Shaft of a 20 N·m stepper motor. Positions in mm from the mounting face, positive toward the output.
- Output: 19 h6 to +38, key 6 × 6 × 25, 21.5 over the key.
- Seal lip for 20 mm, between −4 and +3.
- Two 20 mm bearings, 14 wide, pressed on: −7 to −21 and −171 to −185. The cores' length may not move them.
- Toothed cores, bore 26, and ring magnets, bore 26.2, from −27 to −165, clamped from behind by a spacer, bore 25.91, pressed on from −165 to −169. Core tabs, 4.94 wide, reach in to 11.3 from the axis.
- Encoder hub, bore 8 H7, pressed to a gauged depth, about −200 to −208. The opening ahead of it is 13.4.
- 220 N sideways at +20. The magnets pull an off-centre rotor with 13.5 kN/mm.
- It may not carry flux between the cores.
- 5,000 a year.

A shaft that links the cores magnetically would waste the magnets, so it is turned from stainless steel 303, then ground on its seats.

Stiffness sets the middle. At 25.96 mm over 164 mm between bearings, 48EI/L³ gives 47 kN/mm, over three times the magnets' pull. The size also leaves 0.04 mm for glue in the cores.

A 29 mm collar, 6 mm long, stops the front bearing on one face and the first core on the other. The rear bearing has its own shoulder at −171, so the cores' length doesn't reach it. A small undercut lets the first core sit flat. The keyway for the tabs runs into the collar, so its round end lies clear of them.

The seal's track is 0.06 mm under the journal, so the bearing slides over it unscratched. But a seal lip wants about 45 HRC, and 303 can't be hardened by heat: on the bare steel the lip wears a groove and leaks. So the track is turned to 19.89 mm, hard-chromed with the rest of the shaft masked, and plunge-ground to 19.95 mm, which leaves 0.03 mm of chrome. Behind a 12 mm neck, the stub is ground to u6 and leaves 1 mm ahead of the hub for gauging.

The part in build123d (millimetres):

```python
"""Shaft."""

from math import radians, tan
from build123d import *

FRONT_L, STACK_L, REAR_L = 23, 146, 21
STACK_FRONT = -FRONT_L
STACK_REAR = STACK_FRONT - STACK_L
BACK = STACK_REAR - REAR_L
SPIGOT_H = 3.5
BEARING_BORE = 20
BEARING_W = 14
FRONT_BEARING_Z = -7
LEAD = 0.5  # lead-in chamfers
STACKS = 3
CORE_L = 21
MAGNET_L = 4
CORE_BORE, GLUE_GAP = 26, 0.04
TAB_W, TAB_AT = 5, 11.3
SHOULDER_D, SHOULDER_L = 29, 6  # the shaft's collar, between the front bearing and the first core
UNDERCUT_W, UNDERCUT_DEPTH = 1.1, 0.3
SPACER_L = 4
PACK_ROOM = 2  # between spacer and rear bearing, so that the cores' length doesn't move the bearing
SEAT_FRONT = FRONT_BEARING_Z - BEARING_W
ROTOR_FRONT = SEAT_FRONT - SHOULDER_L
ROTOR_REAR = ROTOR_FRONT - STACKS * (2 * CORE_L + MAGNET_L)
REAR_BEARING_Z = ROTOR_REAR - SPACER_L - PACK_ROOM
WASHER_Z = REAR_BEARING_Z - BEARING_W
SHAFT_D, SHAFT_L, SHAFT_CHAMFER = 19, 38, 1
KEY_W, KEY_L, OVER_KEY = 6, 25, 21.5
KEY_FLOOR = OVER_KEY - SHAFT_D / 2 - KEY_W
FRONT_CENTRE = (2.5, 5.3, 6)  # drill, mouth, depth
REAR_CENTRE = (1.6, 3.35, 4)
KEYWAY_W = KEY_W - 0.03  # P9
JOURNAL_D = BEARING_BORE + 0.01  # k5
TRACK_D, TRACK_END = BEARING_BORE - 0.05, FRONT_BEARING_Z + 1  # the seal runs on h11, over which the bearing slides without scoring it; the size is over 0.03 of hard chrome, plunge-ground
NECK_D, STUB_D, STUB_PRESS, STUB_L = 12, 8, 0.033, 8  # the disc hub is pressed on, H7/u6
HUB_ROOM = 1  # ahead of the hub, so that it can be pressed to the depth that sets the encoder's disc in the gap of its read head
BASE_T = 2.5
POST_H = 3
BOARD_T = 1.6
HEAD_H = 9
HUB_FLANGE_T = 1.5
BOARD_Z = BACK - BASE_T - POST_H
DISC_Z = BOARD_Z - BOARD_T - HEAD_H / 2 + 0.1  # the encoder's disc, just ahead of the middle of the read head's gap, as a push on the shaft moves it back
HUB_Z = DISC_Z + HUB_FLANGE_T
NECK_END = HUB_Z + HUB_ROOM
SHAFT_END = HUB_Z - STUB_L


def lean(depth, angle):
    return depth * tan(radians(angle))


def outline(corners, plane=Plane.XY):
    """A face from corners (x, y) or (x, y, radius)."""
    with BuildSketch(plane) as sketch:
        Polygon(*[c[:2] for c in corners], align=None)
        for radius in sorted({c[2] for c in corners if len(c) > 2}):
            spots = [Vector(c[:2]) for c in corners if c[2:] == (radius,)]
            fillet([v for v in sketch.vertices() if any((Vector(v) - s).length < 1e-6 for s in spots)], radius)
    face = sketch.sketch.face()
    return face if face.normal_at().dot(plane.z_dir) > 0 else -face


def section(corners):
    """Half a section (r, z), to revolve about z."""
    return outline(corners, Plane.XZ)


CORE_SEAT = CORE_BORE - GLUE_GAP


def steps(*rounds):
    """A shaft's contour (r, z) from its end inward: (diameter, from, to, chamfer) for each step."""
    return [c for d, a, b, edge in rounds for c in [(d / 2 - edge, a), (d / 2, a + edge * (1 if b > a else -1)), (d / 2, b)]]


SHAFT_FRONT = [(SHAFT_D - 0.006, SHAFT_L, SPIGOT_H, SHAFT_CHAMFER), (JOURNAL_D, SPIGOT_H, SEAT_FRONT, 0.3), (SHOULDER_D, SEAT_FRONT, ROTOR_FRONT, LEAD)]
SHAFT_REAR = [(STUB_D + STUB_PRESS, SHAFT_END, NECK_END, LEAD), (NECK_D, NECK_END, WASHER_Z - 1, LEAD), (JOURNAL_D, WASHER_Z - 1, REAR_BEARING_Z, LEAD), (CORE_SEAT, REAR_BEARING_Z, ROTOR_FRONT, 0.3)]
UNDERCUT_D = CORE_SEAT - 2 * UNDERCUT_DEPTH
TAB_FLOOR = TAB_AT - 0.15


def centre_hole(drill, mouth, depth, end, inward):
    return [(0, end + inward * depth), (drill / 2, end + inward * (depth - lean(drill / 2, 31))), (drill / 2, end + inward * lean((mouth - drill) / 2, 60)), (mouth / 2, end)]


with BuildPart() as shaft:
    revolve(section([*centre_hole(*FRONT_CENTRE, SHAFT_L, -1), *steps(*SHAFT_FRONT), *steps(*SHAFT_REAR)[::-1], *centre_hole(*REAR_CENTRE, SHAFT_END, 1)[::-1]]))
    revolve(section([(TRACK_D / 2, SPIGOT_H), (TRACK_D / 2, TRACK_END), (BEARING_BORE, TRACK_END), (BEARING_BORE, SPIGOT_H)]), mode=Mode.SUBTRACT)
    revolve(section([(UNDERCUT_D / 2, ROTOR_FRONT), (UNDERCUT_D / 2, ROTOR_FRONT - UNDERCUT_W), (SHOULDER_D, ROTOR_FRONT - UNDERCUT_W), (SHOULDER_D, ROTOR_FRONT)]), mode=Mode.SUBTRACT)
    with BuildSketch(Plane.ZX.offset(KEY_FLOOR)):
        with Locations((SHAFT_L, 0)):
            SlotOverall(2 * KEY_L, KEYWAY_W)
    extrude(amount=KEY_W, mode=Mode.SUBTRACT)

    # Keyway for the cores' tabs
    with BuildSketch(Plane.ZX.offset(TAB_FLOOR)):
        SlotCenterPoint(((ROTOR_FRONT + REAR_BEARING_Z) / 2, 0), (ROTOR_FRONT, 0), TAB_W)
    extrude(amount=TAB_W, mode=Mode.SUBTRACT)

result = shaft.part
```
